- Leads a cable out of a motor's side wall, so that neither a tug nor bending reaches the soldered ends inside. Datum: the wall's outer face and the cable's axis; sizes in mm.
- Cable: PVC jacket 5.4 across, four cores of 1.3.
- Wall: 1.2 to 1.4 thick, with a U-notch 8 wide at the axis. Its floor is 3.6 below, with R1.5 corners and sides opening 3° upward. A flat steel face closes it 3.8 above.
- Behind the wall: a pocket 15.4 wide, from 1.2 to 5.2 in, its floor 5.0 below the axis.
- An insulator's edge comes down to 0.6 below the axis, from 3.1 inward.
- The cores go on under a circuit board, whose underside is 1.6 below the axis. Its edge is notched back to 5.7 in, over a width of 14.5.
- Outside: at most 16 long.
- Up to about 100 °C; 50,000 a year.

Gripping only the jacket would let the cores slide inside it. The relief is therefore moulded in TPE round both: the jacket ends 8 mm inside it, and from there each core is embedded separately. The cores leave in one row at 1.7 mm pitch, 2.5 below the axis, which brings them under the board.

The neck is 0.2 mm larger than the notch all round, so wall and steel face squeeze it tight. Behind it a collar 13 mm wide overlaps the notch by 2.5 each side and catches a pull. It is 1.4 thick above and 2.4 thick lower down, where the insulator's edge leaves room.

Outside, the body is 14.5 mm long and tapers from 11.2 to about 9 mm. Grooves 1 mm deep at 1.8 pitch make it flexible, so the cable bends gradually. Two spines, 1.6 wide, tie the ribs together above and below.

The part in FreeCAD (millimetres):

```python
"""Strain relief. Moulded onto the jacket and onto the four cores, so that a pull on the cable ends here."""

import math
import FreeCAD as App
import Part
from FreeCAD import Vector

REAR_CAP_H = 10
DRAFT_IN = 3
FLOOR_R = 0.8
CABLE_D, LEAD_D = 5.4, 1.3
CABLE_Z = 6.2  # this and the other heights count from the motor's rear face; the part itself is drawn about the cable's axis
RELIEF_L = 14.5
RELIEF_ROOT_D, RELIEF_TIP_D = 11.2, 8.8
RIBS, RIB_PITCH, RIB_GAP, RIB_DEPTH = 6, 1.8, 0.8, 1
NOSE_D, SPINE_W = 7.8, 1.6
NOTCH_W, NOTCH_Z, NOTCH_R = 8, 2.6, 1.5
BAY_FLOOR_T = 1.2
RELIEF_GROOVE_W, RELIEF_COLLAR_T, RELIEF_COLLAR_W = 1.6, 1.4, 13
RELIEF_FOOT_T, RELIEF_FOOT_TOP = 2.4, 5.4  # the collar is thicker below the insulator's edge
RELIEF_SQUEEZE = 0.2
JACKET_GRIP = 8  # the jacket ends this far inside the relief; from there the cores are moulded in
LAY_R, ROW_PITCH, ROW_Z = 1.27, 1.7, 3.7  # the cores leave the collar in one row, below the board
ROW = {"black": (15, 1.5), "green": (105, -0.5), "blue": (195, -1.5), "red": (285, 0.5)}  # angle in the jacket, place in the row
RELIEF_END = RELIEF_GROOVE_W + RELIEF_FOOT_T


def polar(r, angle):
    return r * math.cos(math.radians(angle)), r * math.sin(math.radians(angle))


def rise(run, angle):
    return run * math.tan(math.radians(angle))


def polygon(points):
    return Part.Face(Part.makePolygon(points + [points[0]]))


def rounded_outline(corners):
    """Face through the corners, each given as a point and its fillet radius."""
    turns = []
    for i, (p, r) in enumerate(corners):
        if r:
            back = (corners[i - 1][0] - p).normalize()
            ahead = (corners[(i + 1) % len(corners)][0] - p).normalize()
            half = back.getAngle(ahead) / 2
            run = r / math.tan(half)
            middle = p + (back + ahead).normalize() * (r / math.sin(half) - r)
            turns.append((p + back * run, middle, p + ahead * run))
        else:
            turns.append((p,))
    edges = []
    for i, turn in enumerate(turns):
        edges.append(Part.LineSegment(turns[i - 1][-1], turn[0]).toShape())
        if len(turn) == 3:
            edges.append(Part.Arc(*turn).toShape())
    return Part.Face(Part.Wire(edges))


def notch_section(squeeze):
    """The U-notch in the motor's wall, about the cable's axis; larger all round by squeeze, it is the relief's neck."""
    floor, top = NOTCH_Z - CABLE_Z - squeeze, REAR_CAP_H - CABLE_Z + squeeze
    half = [(Vector(0, NOTCH_W / 2 + squeeze + rise(z, DRAFT_IN), z), r) for z, r in ((floor, NOTCH_R + squeeze), (top, 0))]
    return rounded_outline(half + [(Vector(0, -p.y, p.z), r) for p, r in reversed(half)])


def core_way(colour):
    """Start, middle and end of a core's S-bend in the strain relief, from the jacket's end to 1 mm short of the face where the cores come out."""
    angle, place = ROW[colour]
    start, end = Vector(JACKET_GRIP - RELIEF_L, *polar(LAY_R, angle)), Vector(RELIEF_END - 1, place * ROW_PITCH, ROW_Z - CABLE_Z)
    return start, (start + end) * 0.5, end


def cable_end(reach):
    """The stripped end of the cable as it lies in the relief's mould, out to reach on both sides."""
    jacket = Part.makeCylinder(CABLE_D / 2, reach + JACKET_GRIP - RELIEF_L, Vector(-reach, 0, 0), Vector(1, 0, 0))
    cores = []
    for colour in ROW:
        start, middle, end = core_way(colour)
        # Both arcs are parallel to x at their outer ends and meet tangentially in the middle
        chord = middle - start
        length = chord.Length
        bow = (Vector(length, 0, 0) + chord) * (length / (2 * (length + chord.x)))
        way = Part.Wire([
            Part.Arc(start, start + bow, middle).toShape(),
            Part.Arc(middle, end - bow, end).toShape(),
            Part.LineSegment(end, Vector(reach, end.y, end.z)).toShape(),
        ])
        profile = Part.Wire([Part.makeCircle(LEAD_D / 2, start, Vector(1, 0, 0))])
        cores.append(way.makePipeShell([profile], True, False))
    return jacket.multiFuse(cores).removeSplitter()


def strain_relief_outside():
    """The cable runs along x; the shoulder at x = 0 bears on the motor's side."""
    radius = lambda x: (RELIEF_ROOT_D + (RELIEF_ROOT_D - RELIEF_TIP_D) * x / RELIEF_L) / 2
    section = [(0, 0, 0), (0, radius(0), 0)]
    for k in range(RIBS, 0, -1):
        x = -RELIEF_L + k * RIB_PITCH
        floor, crest = radius(x) - RIB_DEPTH, radius(x - RIB_GAP) if k > 1 else NOSE_D / 2
        section += [(x + 0.1, radius(x), 0.3), (x, floor, 0), (x - RIB_GAP + 0.1, floor, 0), (x - RIB_GAP, crest, 0.3)]
    section += [(-RELIEF_L + 0.1, NOSE_D / 2, 0.3), (-RELIEF_L, 0, 0)]
    bottom, widest, top = BAY_FLOOR_T + 0.1 - CABLE_Z, ROW_Z - CABLE_Z, REAR_CAP_H + RELIEF_SQUEEZE - CABLE_Z

    slabs = []
    for length, height in ((RELIEF_COLLAR_T, top), (RELIEF_FOOT_T, RELIEF_FOOT_TOP - CABLE_Z)):
        half = [(RELIEF_COLLAR_W / 2 - rise(abs(z - widest), DRAFT_IN), z) for z in (bottom, widest, height)]
        outline = half + [(-y, z) for y, z in reversed(half)]
        slabs.append(polygon([Vector(RELIEF_GROOVE_W, y, z) for y, z in outline]).extrude(Vector(length, 0, 0)))
    collar = slabs[0].fuse(slabs[1]).removeSplitter()
    lower_edge = [
        e for e in collar.Edges
        if abs(e.CenterOfMass.x - RELIEF_GROOVE_W) < 1e-3 and abs(e.CenterOfMass.z - bottom) < 1e-3
    ]
    collar = collar.makeFillet(FLOOR_R, lower_edge)

    body = rounded_outline([(Vector(x, y, 0), r) for x, y, r in section])
    body = body.revolve(Vector(0, 0, 0), Vector(1, 0, 0), 360)
    # Spines that tie the ribs together, above and below
    half = [(x, radius(x) - 0.2) for x in (-RELIEF_L + RIB_PITCH + 0.5, -1)]
    outline = half + [(x, -z) for x, z in reversed(half)]
    spines = polygon([Vector(x, -SPINE_W / 2, z) for x, z in outline]).extrude(Vector(0, SPINE_W, 0))
    # Neck, squeezed between notch and steel face, and the collar behind it
    neck = notch_section(RELIEF_SQUEEZE).extrude(Vector(RELIEF_GROOVE_W, 0, 0))
    return body.fuse(spines).fuse(neck).fuse(collar).removeSplitter()


result = strain_relief_outside().cut(cable_end(RELIEF_L + 1)).removeSplitter()
Part.show(result)
```
